Front bearing of the shaft on which a measuring glove's thumb rolls, through 87° and back, all day and without oiling by the user.

Datum: the front face of the steel sleeve that holds it, with z toward the thumb.

- Sleeve: 5.02 mm bore; front face 6.1 mm across.
- Shaft: 3.99 mm, ground. A collar on it, 4.8 mm across, has its front at z -2.0 and must be kept from moving forward.
- Thumb's neck: fixed to the shaft, with its end face at z 0.8. A skirt round it, 6.0 mm inside, reaches back to z 0.1.
- Load: 440 N across the shaft when 1.4 N m tilts the thumb; light thrust both ways.
- End play of the thumb: no more than 0.1 mm.
- 300 a year.

Slow swinging under high load, with no room for balls between a 4 mm shaft and a 5 mm bore, calls for a plain bush. Phosphor bronze runs well on ground stainless steel with grease, which goes on the shaft at assembly, as the user won't oil it. At 440 N the mean pressure is 440 / (4 x 2.75) = 40 MPa, which it bears.

The bush is turned, reamed and parted off in one chucking, so bore and outside are true to each other. The bore is 4.0 mm, which leaves 0.01 mm of play. The wall is 0.5 mm, backed by the sleeve.

The body goes 2.0 mm into the sleeve and meets the shaft's collar. In front, a flange of 5.8 x 0.75 mm bears on the sleeve's face, fits inside the neck's skirt and stops 0.05 mm short of the neck. Retaining compound fills the 0.02 mm between body and sleeve, and keeps the collar from pushing the bush out. So this one piece takes thrust both ways and sets the end play. A 0.1 mm chamfer leads it into the bore.

The model, in OpenSCAD:

```openscad
// Roll bush. Lies between the shaft's collar and the thumb's neck.

$fn = 96;

BEARING_D = 5.0;
ROLL_SHAFT = 4.0;
ROLL_NOSE = 1.8;  // the sleeve's front face, from the zero that ROLL_COLLAR counts from
ROLL_FLANGE = [5.8, 0.75];  // the flange's size and thickness
ROLL_COLLAR = [4.8, -1.0, -0.2];  // the shaft's collar: size, from and to, counted from 1.8 behind the sleeve's front face


// A bush, from its small end to its flange; z = 0 is the flange's underside.
module flanged(bore, body, length, flange, thick) {
    rotate_extrude()
        polygon([
            [bore / 2, thick - length],
            [body / 2 - 0.1, thick - length],
            [body / 2, thick - length + 0.1],
            [body / 2, 0],
            [flange / 2, 0],
            [flange / 2, thick],
            [bore / 2, thick]
        ]);
}


flanged(ROLL_SHAFT, BEARING_D, ROLL_NOSE + ROLL_FLANGE[1] - ROLL_COLLAR[2], ROLL_FLANGE[0], ROLL_FLANGE[1]);
```
